An operator checks by eye that an indexing table stands at zero, reading marks on the dial's rim against a fixed line. The marks are 1.2 mm wide, 3° apart on a 300 mm dial, and begin just above the housing's top edge. The fixed line goes on a flat, 46 mm wide and 10 mm high, milled in the cast housing below them, 28.5 mm further out, and ending at that edge. It must stay legible in welding dust and survive wiping; 200 a year.

Marks 3° apart stand 7.9 mm apart on the rim, so a thin engraved line reads easily from straight in front. But on the face of a 1.5 mm plate it stands 28.5 + 1.5 = 30 mm nearer the operator than the marks: from 500 mm away, an eye 70 mm to one side sees it 70 x 30 / 500 = 4.2 mm off, more than half way to the next mark. Zero must therefore be read with the eye square in front of the line. I make the pointer a small plate of C260 brass, 40 x 10 x 1.52 mm, engraved and laser cut from sheet. Brass doesn't rust, and a cut line outlasts a printed one.

The line is 0.3 mm wide and 0.3 deep and runs the plate's full height, so it ends at the top edge, as near the marks as the flat allows. The plate fills the height of the flat and leaves 3 mm at each end. Two 3.4 mm holes, 30 mm apart, take M3 screws well clear of the line and stop the plate from turning. The corners have a 0.5 mm radius, and tumbling takes off the burrs.

The part in CadQuery (millimetres):

```python
"""Zero pointer."""

import cadquery as cq

POINTER_W, POINTER_H, POINTER_T, POINTER_SCREW_X, POINTER_LINE = 40, 10, 1.52, 15, 0.3
POINTER_R = 0.5
METRIC = {3: (0.5, 3.4, 5.5, 2.5, 6.5, 3.4), 6: (1, 6.6, 10, 5, 11, 6.5), 8: (1.25, 9, 13, 6, 14.5, 9),
          10: (1.5, 11, 16, 8, 18, 11), 12: (1.75, 13.5, 18, 10, 20, 13)}
DOWN = (True, True, False)

pointer = (
    cq.Workplane("XY")
    .box(POINTER_W, POINTER_H, POINTER_T, centered=DOWN)
    .edges("|Z")
    .fillet(POINTER_R)
)
pointer = pointer.cut(
    cq.Workplane("XY")
    .pushPoints([(POINTER_SCREW_X, 0), (-POINTER_SCREW_X, 0)])
    .circle(METRIC[3][1] / 2)
    .extrude(POINTER_T)
)
pointer = pointer.cut(
    cq.Workplane("XY", origin=(0, 0, POINTER_T - POINTER_LINE))
    .box(POINTER_LINE, POINTER_H, POINTER_LINE, centered=DOWN)
)

result = pointer
```
